A tilting cradle needs its right-hand pivot, which also carries the gear sector that tilts it. Distances run outward from the cradle's end face.

- Cradle end plate: 7.9 mm thick, 25 mm bore, four 6.6 mm holes on a 42 mm circle.
- Sector: 30 mm bore, 18 mm wide, inner face at 9 mm, four M6 threads on the same circle. It passes 64 N m to the cradle.
- Bronze bush in the frame: 25 mm bore, from 34.8 to 54.8 mm, with a thrust face at its inner end.
- Retaining disc with an 8.4 mm hole: its inner face is at 57.7 mm, and it turns with the pivot. The frame's outer face, which it must clear, is at 57.3 mm.

Allow for 1,200 N at the bush. The motion is slow, by hand, over 90 degrees, among dust. We build 600 machines a year with one each.

Everything here is round and concentric, so it is turned. C45 gives a journal that wears well in bronze.

A 24.97 mm spigot, 6 mm long, centres the part in the end plate. The 60 mm flange is 9.06 mm thick, which puts the sector's face where it belongs. Its four holes are plain 6.6 mm: long screws from inside the cradle pass through plate and flange into the sector's threads and clamp all three, so the 64 N m goes straight to the cradle by friction.

The sector sits on a 29.97 mm seat. That diameter runs on to 34.2 mm, where its shoulder stands 0.6 mm off the bush. The disc stands 0.4 mm off the frame, so this pivot by itself has 1 mm of end play. The journal is 24.92 mm. With 1,200 N at the bush's middle, 36 mm from the flange, the 30 mm section sees about 16 MPa. An M8 thread in the end holds the disc.

CAD program (CadQuery, mm):

```python
"""Right trunnion."""

import cadquery as cq

PLATE_5 = 4.76
PLATE_8 = 7.94
PITCH = {3: 0.5, 4: 0.7, 5: 0.8, 6: 1, 8: 1.25}
CLEAR = {3: 3.4, 4: 4.5, 5: 5.5, 6: 6.6, 8: 9}
UPRIGHT_X = 154.5
UPRIGHT_T = PLATE_5
UPRIGHT_OUT = UPRIGHT_X + UPRIGHT_T
BOSS_T = 6
BOSS_REACH = 14
JOURNAL = 25
PIVOT_FLANGE = 2.5
DISC_X = UPRIGHT_OUT + BOSS_T + 0.4
THRUST_X = UPRIGHT_OUT - BOSS_REACH - PIVOT_FLANGE - 0.6
CHANNEL_RIGHT = 100
END_T = PLATE_8
CRADLE_RIGHT = CHANNEL_RIGHT + END_T
TRUNNION_D, TRUNNION_CIRCLE, TRUNNION_SPIGOT = 60, 21, 6
WORM_X = 126
SECTOR_W = 18
SECTOR_SEAT = 30


def trunnion_profile(start, steps):
    """start: how far the cradle's end face lies from the middle of the machine, where UPRIGHT_X and WORM_X start. steps: the shoulders between the flange and the journal."""
    pilot, journal, end = JOURNAL / 2 - 0.015, JOURNAL / 2 - 0.04, DISC_X - start
    return [(0, -TRUNNION_SPIGOT), (pilot - 0.7, -TRUNNION_SPIGOT), (pilot, 0.7 - TRUNNION_SPIGOT), (pilot, 0), (TRUNNION_D / 2, 0), *steps,
            (journal, THRUST_X - start), (journal, end - 1), (journal - 0.6, end), (0, end)]


RIGHT_FLANGE = WORM_X - SECTOR_W / 2 - CRADLE_RIGHT
RIGHT_TRUNNION = trunnion_profile(CRADLE_RIGHT, [(TRUNNION_D / 2, RIGHT_FLANGE), (SECTOR_SEAT / 2 - 0.015, RIGHT_FLANGE),
                                                 (SECTOR_SEAT / 2 - 0.015, THRUST_X - CRADLE_RIGHT - 0.5), (SECTOR_SEAT / 2 - 0.5, THRUST_X - CRADLE_RIGHT)])

body = cq.Workplane("XZ").polyline(RIGHT_TRUNNION).close().revolve(360, (0, 0, 0), (0, 1, 0))

# M8 tapped hole in the journal's end, 15 deep
r = round(8 - PITCH[8] + 0.01, 1) / 2
drilled = 15 + 1.6 * PITCH[8]
tapped = (
    cq.Workplane("XZ", origin=(0, 0, DISC_X - CRADLE_RIGHT))
    .polyline([(0, 0), (8 / 2, 0), (8 / 2, -15), (r, -15), (r, -drilled), (0, -drilled - 0.36 * r)])
    .close()
    .revolve(360, (0, 0, 0), (0, 1, 0))
)

# M6 clearance holes through the flange
screws = (
    cq.Workplane("XY")
    .polarArray(TRUNNION_CIRCLE, 45, 360, 4)
    .circle(CLEAR[6] / 2)
    .extrude(RIGHT_FLANGE)
)

result = body.cut(tapped).cut(screws)
```
